Two brush discs spin side by side under the floor of our hull-cleaning robot, and weed packs into the wedge ahead of the place where they meet. Fill that wedge, and cover the floor along the line between the discs.

The datum is the floor's underside, midway between the discs; y runs aft. The disc axes are at x = ±75, y = 0. Each has a plate of 67 mm radius, whose top is 16 mm below the floor and whose underside is 26 mm below it. The discs can also drop 16 mm further, and on a flat hull they run about 8 mm down. They turn at 850 rpm, so stay at least 5 mm away from them.

The floor has two M4 threads, 7.5 mm deep, at x = ±16, y = -62. Stay behind y = -90, ahead of y = 60, and within 30 mm of the floor. The piece sees only moving water and loose debris. 50 a year.

The piece has two depths, because the discs leave room in two ways. Ahead of them a wedge 66 mm wide hangs 30 mm down, between the rims of the plates. Its slanting sides pass 75.4 mm from the disc axes, so 8.4 mm remains to the rims. Behind it, a tongue 24 mm wide runs back to y = 52. There it overlaps the plates, so it is only 8 mm thick and stays 8 mm above them.

Two M4 screws go up through the wedge. Their heads sit in 8 mm recesses 16 mm deep, out of the way of weed. That leaves 14 mm under each head, so a 20 mm screw enters the floor's thread by 6 mm.

The wedge's depth follows from the discs' place at work. On a flat hull the tops of the plates are 16 + 8 = 24 mm below the floor, so a wedge of 20 mm would end 4 mm above them and weed could still pack between the rims. At 30 mm it reaches 6 mm below the tops of the plates. When the discs drop all the way, the tops are 16 + 16 = 32 mm down and pass 2 mm below the wedge, but 30 mm is all the depth that the piece may take.

Printed PA12 suits a two-level shape at this number, needs no tool and doesn't corrode against the floor.

The part in CadQuery (millimetres):

```python
"""Deflector. Fills the wedge between the discs."""

import cadquery as cq

CLEAR = {3: 3.4, 4: 4.5, 5: 5.5, 6: 6.6}  # ISO 273, medium
DEFLECTOR_SCREWS = [(-16, -62), (16, -62)]


def prism(points, depth, r):
    """A polygon extruded down from z = 0, its upright edges rounded by r."""
    return cq.Workplane("XY").polyline(points).close().extrude(-depth).edges("|Z").fillet(r)


plate = prism([(-33, -72), (33, -72), (33, -64), (12, -40), (12, 52), (-12, 52), (-12, -40), (-33, -64)], 8, r=3)
wedge = prism([(-33, -72), (33, -72), (33, -64), (0, -33), (-33, -64)], 30, r=3)  # between the rims on a flat hull too

deflector = (
    plate.union(wedge)
    .copyWorkplane(cq.Workplane("XY", origin=(0, 0, -30)))
    .pushPoints(DEFLECTOR_SCREWS)
    .circle(8 / 2)
    .cutBlind(16)
    .pushPoints(DEFLECTOR_SCREWS)
    .circle(CLEAR[4] / 2)
    .cutBlind(30)
)

result = deflector
```
